A fibre cable's strength member, up to 2.5 mm thick, is to be anchored inside a cabinet against a pull of 100 N. The anchor stands on a flat pad of 19 x 9 mm, its long side across the pull, with two clearance holes 9 mm apart for M4 x 6 screws that come up through 1.21 mm of sheet; the cable's axis runs 4.5 to 7.5 mm above the pad, in line with either the left or the right hole. The installer sets it with a screwdriver from above in a dry room, and 16,000 are needed a year.

Two screws from below stop the anchor from turning, and a block that is the same both ways round serves cables on either hole. It measures 18 x 8 x 12 mm and is sawn from flat C360 brass bar, which drills and taps quickly, then tumbled and nickel plated.

Both M4 threads run right through. A cross hole of 3 mm meets each one 6 mm up, in the middle of the cable's range. The fixing screw reaches 4.79 mm into the block and so stands 0.29 mm into the cross hole. A second M4 screw from above squeezes the member against that tip, with 2.7 mm of opening for a 2.5 mm member.

A pull of 100 N at 6 mm tips the block over an edge 4 mm from its screws: 100 x 6 / 4 = 150 N, nearly all of it on the M4 screw in line with the cable. The cross holes are drilled before the threads are cut.

The model, in CadQuery:

```python
"""Clamp post. Two screws from below keep it from turning, and it fits either way round.

In a cross hole the clamp screw squeezes the cable's strength member against a post screw's tip."""

import cadquery as cq

POST_L, POST_W, POST_H, POST_HOLE, POST_PITCH = 18, 8, 12, 3, 9      # the cross hole lies level with a tied cable

result = (
    cq.Workplane("XY")
    .box(POST_L, POST_W, POST_H, centered=(True, True, False))
    .faces(">Z").workplane(centerOption="CenterOfBoundBox")
    .rarray(POST_PITCH, 1, 2, 1)
    .hole(4)                        # tapped M4
    .faces("<Y").workplane(centerOption="CenterOfBoundBox")
    .rarray(POST_PITCH, 1, 2, 1)
    .hole(POST_HOLE)
)
```
